Between a mower's rocker and the rod end that drives it we need a distance piece, two in each machine and 300 a year. The rocker is a flat steel plate with a 16 mm hole; its upper face is the datum. The rod end's ball has its centre 29.6 mm above. The ball is 21 mm wide, and its flat end face measures 19.3 mm across. The rod end's housing is 42 mm across; its underside is 3 mm above the ball's lower face, and it tilts by a few degrees.

An M16 bolt goes through everything and clamps it with about 40 kN. The rod pushes and pulls sideways at the ball's centre with 2.6 kN, 20 times a second, for thousands of hours outdoors.

The rod acts 29.6 mm above the rocker, so it tries to tip this piece with 77 N m. A wide foot keeps the joint closed. At 38 mm across it takes about 14 kN of clamping before an edge would lift, and the bolt gives 40.

The top only has to carry the ball's end face. At 25.4 mm it is wider than that face all round, and the tilting housing stays clear of it. Between them lies a cone, 19.05 mm high in all, with a 3 mm straight rim at the foot.

The ball's face presses on only about 71 mm², so 40 kN make some 560 MPa. Structural steel would sink in, and the bolt would lose its tension. So the piece is turned from 42CrMo4 and hardened, with a zinc coating against rust. The bore is 16.2 mm, close to the bolt so that the piece stays centred.

The model, in FreeCAD:

```python
"""Low spacer."""

import FreeCAD as App
import Part
from FreeCAD import Vector

SIDES = (-1, 1)  # right, left
T10 = 9.53
T19 = 19.05
PORTAL_D = 63.5
HEAD_FLOOR = PORTAL_D / 2 + T10
ECCENTRIC_T = 22
UNIT_HEIGHT = 38.8
ROD_LEVEL = {s: HEAD_FLOOR + UNIT_HEIGHT + ECCENTRIC_T / 2 + rise for s, rise in zip(SIDES, (0, 29))}  # of the big ends; both small ends lie at the lower level
ROCKER_Z = 52
ROD_BALL = 21
SPACER_FOOT = 38
SPACER_TOP = 25.4
SPACER_BORE = 16.2
ROCKER_UNDER = ROCKER_Z - T19 / 2


def turned(profile):
    """Revolves corners (radius, z) about z."""
    points = [Vector(r, 0, z) for r, z in profile]
    face = Part.Face(Part.makePolygon(points + points[:1]))
    return face.revolve(Vector(0, 0, 0), Vector(0, 0, 1), 360)


def spacer_profile():
    """A hardened cone: its wide foot takes the rod's moment, and its top carries the whole face of the ball."""
    b, foot, top = SPACER_BORE / 2, SPACER_FOOT / 2, ROD_LEVEL[-1] - ROD_BALL / 2 - ROCKER_UNDER - T19
    return [(b + 0.3, 0), (foot, 0), (foot, 3), (SPACER_TOP / 2, top), (b + 0.3, top), (b, top - 0.3), (b, 0.3)]


profile = spacer_profile()

result = turned(profile)
Part.show(result)
```
